- Lets water out of a pool cleaner's flat underside when it is lifted, and closes when it runs.
- Datum: the hinge pin, 4 mm in diameter, 7 mm below the underside and 20 mm above the pool floor.
- Two fixed lugs carry the pin. Each fills 15 to 18.5 mm from the middle, and reaches 5 mm ahead of the pin and 5 mm behind it.
- Three ports in the underside, each 22 mm fore and aft by 19 mm wide, centred 25 mm ahead of the pin and at 0 and ±23 mm across.
- The flat underside ends 52 mm ahead of the pin; a roller bay starts 17 mm behind it.
- A light torsion spring lies round the pin 21 to 25 mm to one side. Its 14 mm leg pushes the flap shut from below.
- The flap opens 20° and must stop there, clear of the pool floor.
- Load: up to 2 N of water, which stands 135 mm deep over the ports when the cleaner is lifted out full. Pool water, grit.
- 20,000 a year.

Three ports have to be covered by one light flap that sets its own limits. Acetal runs on a stainless pin without grease and can be moulded with the hinge in one piece.

The plate is half an ellipse, 50 mm long, 108 mm wide and 3 mm thick. It overlaps the ports' outer corners by about 3 mm. Notches clear the two lugs, and a barrel between them turns on the pin with 0.3 mm of play.

Both stops bear on the underside itself. Shut, the plate lies flat against it. Two hollow domes reach behind the pin, and their top faces slope by 20°, so they meet the underside when the flap is open. The front edge then still clears the pool floor by about 6.5 mm.

The pin enters from the side, so 4.8 mm holes pass through the domes on its line. Two side cores form them and meet in the barrel.

CAD program (CadQuery, mm):

```python
"""Drain flap."""

import cadquery as cq

PLAY = 0.3  # running fit between mouldings
FLOOR_Z = 27
DRAIN_Z = 20
DRAIN_PIN = 4
DRAIN_RANGE = 20
DRAIN_T = 3
DRAIN_L, DRAIN_W, DRAIN_DOME_R, DRAIN_DOME_Y, DRAIN_LUG_Y, DRAIN_LUG_T = 50, 108, 12.5, 41, 15, 3.5
DRAIN_PAD = dict(x=-15, y=19, l=13, w=7, t=0.8)
SIDES = (-1, 1)

DRAIN_TOP = FLOOR_Z - DRAIN_Z
DRAIN_BARREL_TOP = DRAIN_TOP - 1.9

knuckle = DRAIN_LUG_Y - PLAY

# half an ellipse, notched for the lugs
front = cq.Workplane("XY").box(60, 120, 20, centered=(False, True, True)).translate((-1, 0, 0))
notches = (
    cq.Workplane("XY")
    .pushPoints([(0, s * (knuckle + DRAIN_LUG_T / 2 + PLAY)) for s in SIDES])
    .rect(15, DRAIN_LUG_T + 2 * PLAY + 0.4)
    .extrude(10)
)
flap = (
    cq.Workplane("XY", origin=(0, 0, DRAIN_TOP - DRAIN_T))
    .ellipse(DRAIN_L, DRAIN_W / 2)
    .extrude(DRAIN_T)
    .cut(front)
    .cut(notches)
)

pads = (
    cq.Workplane("XY", origin=(0, 0, DRAIN_TOP - DRAIN_T))
    .pushPoints([(DRAIN_PAD["x"], s * DRAIN_PAD["y"]) for s in SIDES])
    .rect(DRAIN_PAD["l"], DRAIN_PAD["w"])
    .extrude(-DRAIN_PAD["t"])
)
flap = flap.union(pads)

# hinge barrel, drawn in (z, x), with drafted ends
neck = (
    cq.Workplane("ZX")
    .polyline([(-0.2, -4.39), (-0.2, 4.39), (DRAIN_BARREL_TOP, 4.55), (DRAIN_BARREL_TOP, -4.55)])
    .close()
    .extrude(knuckle + 1, both=True)
)
ends = (
    cq.Workplane(cq.Plane((0, 0, DRAIN_TOP), (1, 0, 0), (0, 0, -1)))
    .rect(18, 2 * (knuckle + 0.07))
    .extrude(DRAIN_TOP + 5, taper=0.55)
)
barrel = cq.Workplane("ZX").circle(4.4).extrude(knuckle + 1, both=True).union(neck).intersect(ends)
flap = flap.union(barrel)

# hollow domes
domes = cq.Workplane("ZY").pushPoints([(DRAIN_TOP + 0.3, s * DRAIN_DOME_Y) for s in SIDES])
flap = flap.union(domes.sphere(DRAIN_DOME_R, combine=False))
flap = flap.cut(domes.sphere(DRAIN_DOME_R - (DRAIN_T - 0.6), combine=False))

for angle, relief in ((0, 0), (DRAIN_RANGE / 2, 0.15), (DRAIN_RANGE, 0)):  # its two stops on the cleaner's underside, and a relief between them
    above = (
        cq.Workplane("XY")
        .transformed(rotate=(0, angle, 0))
        .workplane(offset=DRAIN_TOP - relief)
        .rect(150, 150)
        .extrude(40)
    )
    flap = flap.cut(above)

flap = flap.cut(cq.Workplane("XZ").circle((DRAIN_PIN + PLAY) / 2).extrude(knuckle + 1, both=True))
for s in SIDES:  # the pin's way in
    flap = flap.cut(
        cq.Workplane("XZ", origin=(0, s * DRAIN_W / 2, 0))
        .circle((DRAIN_PIN + 0.8) / 2)
        .extrude(s * (DRAIN_W / 2 - knuckle - 1))
    )

result = flap
```
